- Sits on a small gearmotor's shaft and turns a hollow spindle. A robot has two: one rolls the hand, one pans the camera.
- Datum: the motor's mounting face.
- Shaft: 6 mm, ends at 26 mm, with a 2 × 2 key from 5 to 25 mm.
- Spindle gear: module 1, 54 teeth, 20 degrees, 41 mm away, teeth from 20.8 to 27 mm.
- On the same axis as that gear, another of 28 mm radius turns between 9 and 15 mm.
- A 12 × 21 × 5 mm ball bearing in the case, from 28 to 33 mm, is there to relieve the gearhead.
- Torque: 4.2 N m rated, 6.2 N m peak, both ways, in grease.
- 120 a year for 60 robots.

The rated torque puts 4.2 / 0.014 = 300 N on the teeth, too much to hang on a small gearhead. So the pinion has a 12 mm journal beyond its teeth, which sits in the case's bearing 6.5 mm from the middle of the mesh. The bearing takes most of the side load.

Centres of 41 mm with 54 teeth give 28 teeth of module 1, on a 6 mm face. On the motor's side a 16 mm hub grips the shaft and stays 5 mm clear of the second gear. Hub and journal shoulder both lie below the tooth roots, so the hob runs straight through.

A set screw on a flat would slip at this torque, so there is a keyway, and an M3 screw in the hub presses on the key. The key's side sees about 160 MPa at the rating, which calls for 42CrMo4. The keyway runs through the journal as well and leaves 1.9 mm of wall there.

The model, in CadQuery:

```python
"""Spindle pinion. z = 0 is the teeth's end on the journal's side, 27 mm from the motor's mounting face, and z runs back toward the motor."""

from math import acos, cos, degrees, pi, radians, sin, tan
import cadquery as cq

LEAD_IN = 0.5
KEY_DEPTH = 1.2  # DIN 6885 seat

MODULE, TEETH, FACE = 1, 28, 6
BORE, HUB, LENGTH = 6, 16, 13
SCREW, KEY = 3, 2
BACKLASH = 0.1 * MODULE
JOURNAL_R, JOURNAL_L = 12 / 2 + 0.005, 5 + 1
KEYWAY_TOP = BORE / 2 + KEY - KEY_DEPTH + 0.3


def polar(r, angle):
    return r * cos(radians(angle)), r * sin(radians(angle))


def gear_face(module, teeth):
    """Involute teeth of 20 degrees, one of them on +X."""
    pitch = module * teeth / 2
    base, root, tip = pitch * cos(radians(20)), pitch - 1.25 * module, pitch + module

    def half(r):
        roll = acos(min(base / r, 1))
        return degrees(pi / 2 / teeth - BACKLASH / 2 / pitch + tan(radians(20)) - radians(20) - tan(roll) + roll)

    outline = cq.Workplane("XY").moveTo(*polar(root, -half(root)))
    for k in range(teeth):
        a = 360 * k / teeth
        if k:
            outline = outline.lineTo(*polar(root, a - half(root)))
        outline = (
            outline.threePointArc(polar(pitch, a - half(pitch)), polar(tip, a - half(tip)))
            .lineTo(*polar(tip, a + half(tip)))
            .threePointArc(polar(pitch, a + half(pitch)), polar(root, a + half(root)))
        )
    return outline.close()


gear = (
    gear_face(MODULE, TEETH).extrude(FACE)
    # hub
    .faces(">Z").workplane().circle(HUB / 2).extrude(LENGTH - FACE)
    .faces(">Z").edges().chamfer(0.3)
    # shoulder and journal
    .faces("<Z").workplane().circle(7.2).extrude(1)
    .faces("<Z").workplane().circle(JOURNAL_R).extrude(JOURNAL_L - 1)
    .faces("<Z").edges().chamfer(0.3)
    # bore, with a lead-in at both ends
    .faces("<Z").workplane().hole(BORE)
    .faces("<Z or >Z").edges(cq.selectors.RadiusNthSelector(0)).chamfer(LEAD_IN)
)

keyway = cq.Workplane("XY").box(KEYWAY_TOP, KEY, 2 * LENGTH, centered=(False, True, True))
screw_hole = cq.Workplane("YZ", origin=(0, 0, (FACE + LENGTH) / 2)).circle(SCREW / 2).extrude(HUB / 2)

result = gear.cut(keyway).cut(screw_hole)
```
